- Ties one corner post of a 225 kg plant-room machine to a concrete floor, so that it can't tip.
- Datum: the post's outer face and the floor. The post is a 50 × 50 mm slotted profile that starts 70 mm above the floor. A vertical slot in the middle of the face takes M8 nuts at any height.
- A levelling foot of 90 mm diameter stands under the post's centre and sticks out 20 mm beyond the face. Its rim is 7 mm high there. The bracket must clear it.
- The floor takes one M10 concrete screw with a 20 mm flange under its head, which has to be drilled with the post standing.
- Worst load: someone leans on the machine near one end, and this corner alone lifts with 1,400 N.
- Must fit any of the four corners, after levelling.
- Dry indoor room. 160 a year.

The bracket has to reach over the foot to a screw beside it, and hold 1,400 N upward. I fold it from 3 mm S235 sheet, laser cut and powder coated; 160 a year pays for no press tool.

An upright web carries three flanges. One lies on the post with two 9 mm holes at 138 and 178 mm, which use the slot for height. One lies on the floor with an 11 mm hole 58 mm from the post. The third stiffens the slanted edge that cuts off the lower corner and passes the foot's rim with about 3 mm to spare.

The floor flange is the weak place. The screw's head holds it 11.5 mm from the middle of the web, over 54 mm of sheet: 1,400 × 11.5 / (54 × 3² / 6) = 199 MPa, against a yield of 235. The holes lie on the post's middle line, so the same piece turned round serves the other end.

CAD program (CadQuery, mm):

```python
"""Floor bracket. The post's face is x = 0; three flanges fold toward -y."""

import cadquery as cq

GRID = 50
HALF = GRID / 2
BRACKET_H, BRACKET_REACH, BRACKET_W, BRACKET_T = 205, 87, 48, 3
BRACKET_BOLTS_Z, ANCHOR_AT = (138, 178), 58
CLEAR = {3: 3.4, 4: 4.5, 5: 5.5, 6: 6.6, 8: 9, 10: 10.5}


def bend(start, end, width, t, r):
    """A flange with its bend, folded toward -y along the web's edge start-end. It lies left of start-end."""
    way = (end - start).normalized()
    outward = cq.Vector(0, -1, 0).cross(way)
    edge, s = t + r, 0.5 ** 0.5
    return (
        cq.Workplane(cq.Plane(origin=start, xDir=outward, normal=way))
        .moveTo(0, 0)
        .threePointArc((edge * s, edge - edge * s), (edge, edge))
        .lineTo(edge, width)
        .lineTo(r, width)
        .lineTo(r, edge)
        .threePointArc((r * s, edge - r * s), (0, t))
        .close()
        .extrude((end - start).Length)
    )


t, r = BRACKET_T, BRACKET_T
edge = t + r
heel, toe = cq.Vector(edge, 0, 47), cq.Vector(31, 0, edge)
slant = (heel - toe).normalized()

web = (
    cq.Workplane("XZ")
    .polyline([(edge, BRACKET_H), (heel.x, heel.z), (toe.x, toe.z), (BRACKET_REACH, edge), (BRACKET_REACH, 30), (16, BRACKET_H)])
    .close()
    .extrude(t)
)
back = bend(cq.Vector(edge, 0, heel.z + 2), cq.Vector(edge, 0, BRACKET_H), BRACKET_W, t, r).cut(
    cq.Workplane("YZ")
    .pushPoints([(HALF - BRACKET_W, z) for z in BRACKET_BOLTS_Z])
    .circle(CLEAR[8] / 2)
    .extrude(t)
)
sole = bend(cq.Vector(BRACKET_REACH, 0, edge), cq.Vector(toe.x + 2, 0, edge), BRACKET_W, t, r).cut(
    cq.Workplane("XY")
    .center(ANCHOR_AT, HALF - BRACKET_W)
    .circle(11 / 2)
    .extrude(t)
)
brace = bend(toe + slant * 2, heel - slant * 2, BRACKET_W, t, r)

result = web.union(back).union(sole).union(brace)
```
